Cables reach a rail cart from a drag chain in a floor trench. This part joins the chain's hollow end piece to the foot of an upright tube on the cart, and lets the cables pass up inside.

- Tube: 80 x 30 outside, 3 wall, the long side along the cart's travel. It stands on this part, and both share one middle.
- End piece: a flat flange below, with four M10 holes at ±28 across the travel and ±58 along it.
- The trench may lie up to 5 mm to either side of its true place.
- The chain pulls with up to 300 N along the travel.
- The joint must come apart with hand tools when the cart is craned off.
- Above the tube the power and control cables end in plugs over 30 wide, which go into the cart's junction box. Two M10 screws hold the tube's pad to the cart.
- Oily floor; 12 a year.

A flat flange does the whole job: S235 plate, 100 x 150 x 10, laser-cut in one go with all its openings and then welded under the tube. The middle opening is 74 x 24 with 3 mm corners, the same as the tube's inside, so the cables meet no step between flange and tube. Under the flange they can: with the trench 5 off, the end piece's hollow is 5 off too, and the opening's lower edge stands against the cables. Left square from the laser it would chafe them, so it is rounded to 2 mm all the way round, before the flange is welded. On the opposite side the upper edge of the end piece's hollow can stand out in the same way; round that too before the two are screwed together.

The four screws go through slots 22 x 11, lying across the travel. An M10 screw can move 6 either way in them, which covers the trench's 5 mm offset without forcing the chain sideways. Along the travel the slots are close-fitting, so the chain's pull goes straight into the screws. Their centres lie 18 beyond the tube's ends; a 16 mm head leaves 10 for the weld. At 300 N the 10 mm thickness is not a matter of strength.

The four screws part flange and chain, but they don't free the cart: the cables' plugs are over 30 wide and can't pass the 24 opening. To crane the cart off, pull the plugs and undo the two M10 screws of the tube's pad instead; tube and flange then stay on the chain.

The part in CadQuery (millimetres):

```python
"""Chain anchor. The flange for the drag chain's end piece; the cables go up through it into the tow tube. Its slots take up the trench's offset from the rails."""

import cadquery as cq

SIDES = (-1, 1)
CLEAR = {4: 4.5, 5: 5.5, 6: 6.6, 10: 11, 12: 13.5, 16: 17.5, 20: 22}
TOW_TUBE = (80, 30)
TOW_WALL = 3
TOW_L, TOW_W, TOW_T, TOW_SCREW, TOW_SLOT = 150, 100, 10, (28, 58), 22
TOW_EDGE = 2  # rounds the opening's lower edge, which stands against the cables when the trench is off its place
TOW_HOLES = [(k * TOW_SCREW[0], i * TOW_SCREW[1]) for i in SIDES for k in SIDES]

opening = (
    cq.Workplane("XY")
    .rect(TOW_TUBE[1] - 2 * TOW_WALL, TOW_TUBE[0] - 2 * TOW_WALL)
    .extrude(TOW_T)
    .edges("|Z")
    .fillet(TOW_WALL)
)

anchor = (
    cq.Workplane("XY")
    .rect(TOW_W, TOW_L)
    .pushPoints(TOW_HOLES)
    .slot2D(TOW_SLOT, CLEAR[10])
    .extrude(TOW_T)
    .cut(opening)
    .edges(cq.selectors.BoxSelector((-TOW_TUBE[1] / 2, -TOW_TUBE[0] / 2, -1), (TOW_TUBE[1] / 2, TOW_TUBE[0] / 2, 1)))
    .fillet(TOW_EDGE)
)

result = anchor
```
